This part turns the output of a small gearbox into the 20 mm stroke of a slider that feeds foam rings in a toy. Space is tight in height. Measured from the top face of the 1.6 mm deck between them:

- The gearbox shaft comes down from above. It is 2 mm, knurled, and ends at -1.4.
- A fixed plate lies above, at +5.8.
- The deck has a 25.2 mm hole round the shaft.
- The slider runs below, from -1.8 to -3.8. It has a cross slot 3.9 mm wide and 24 mm long.

The shaft gives 0.03 N m running and 0.12 N m when a ring jams, at 1.5 turns a second. It runs dry or with a trace of grease, and 100,000 are needed each year.

A stroke of 20 mm needs a 10 mm throw. The deck's hole is wide enough to take the whole crank, so I make it a disc 24.4 mm across and 1.6 mm thick that turns inside the deck. It then takes almost no height of its own.

A 3.6 mm pin points down into the slider's slot and ends 0.5 mm below it, so the full 2 mm thickness of the slider bears. In a jam at mid-stroke it carries 0.12 / 0.010 = 12 N, and about 1.3 mm from the disc that bends it with 3 to 4 MPa. Toward the ends of the stroke the lever shrinks and the force grows: 10° from an end it is 12 / sin 10° = 69 N, which bends the pin with 18 to 20 MPa. Moist nylon yields at about 40 MPa, so the pin holds. Only 0.15 mm of stroke is left from there, and a foam ring gives that much.

The grip on the shaft matters more. A 5.2 mm hub rises to 0.3 mm under the fixed plate and gives nearly 7 mm of length. Its bore is 1.93 mm at the narrow end, for the knurl to bite into. Its draft opens it to 2.06 mm at the top, so only the lowest 3.6 mm or so is tighter than the 2 mm shaft. A jam shears the nylon there with 120 / (π × 2 × 3.6 × 1) = 5 MPa, which it bears. I choose nylon, moulded in one piece, because it is tough enough for a press fit and wears well in a sliding slot.

CAD program (build123d, mm):

```python
"""Feed crank. The shaft's axis is z, which points up; z = 0 is the disc's underside, 1.5 below the deck's top face."""

import math
from build123d import *

DRAFT = 1.0
AXLE_D = 2.0
THROW = 10
PLAN = Plane.XY


def cut(*tools):
    add(list(tools), mode=Mode.SUBTRACT)


def put(*solids):
    add(list(solids))


def peg(plane, at, d, root, tip, draft=DRAFT):
    """A boss or hole: d across at the level tip, wider by its draft toward root."""
    base = Plane(plane.from_local_coords((*at, root)), (plane.x_dir * 3 + plane.y_dir * 2).normalized(), plane.z_dir * math.copysign(1, tip - root))
    if not draft:
        return Solid.make_cylinder(d / 2, abs(tip - root), base)
    return Solid.make_cone(d / 2 + abs(tip - root) * math.tan(math.radians(draft)), d / 2, abs(tip - root), base)


with BuildPart() as crank:
    put(peg(PLAN, (0, 0), 2 * THROW + 4.4, 0, 1.6), peg(PLAN, (0, 0), 5.2, 1, 7), peg(PLAN, (0, THROW), 3.6, 0.5, -2.8))
    cut(peg(PLAN, (0, 0), AXLE_D - 0.08, 8, -0.5, 0.55))

result = crank.part
```
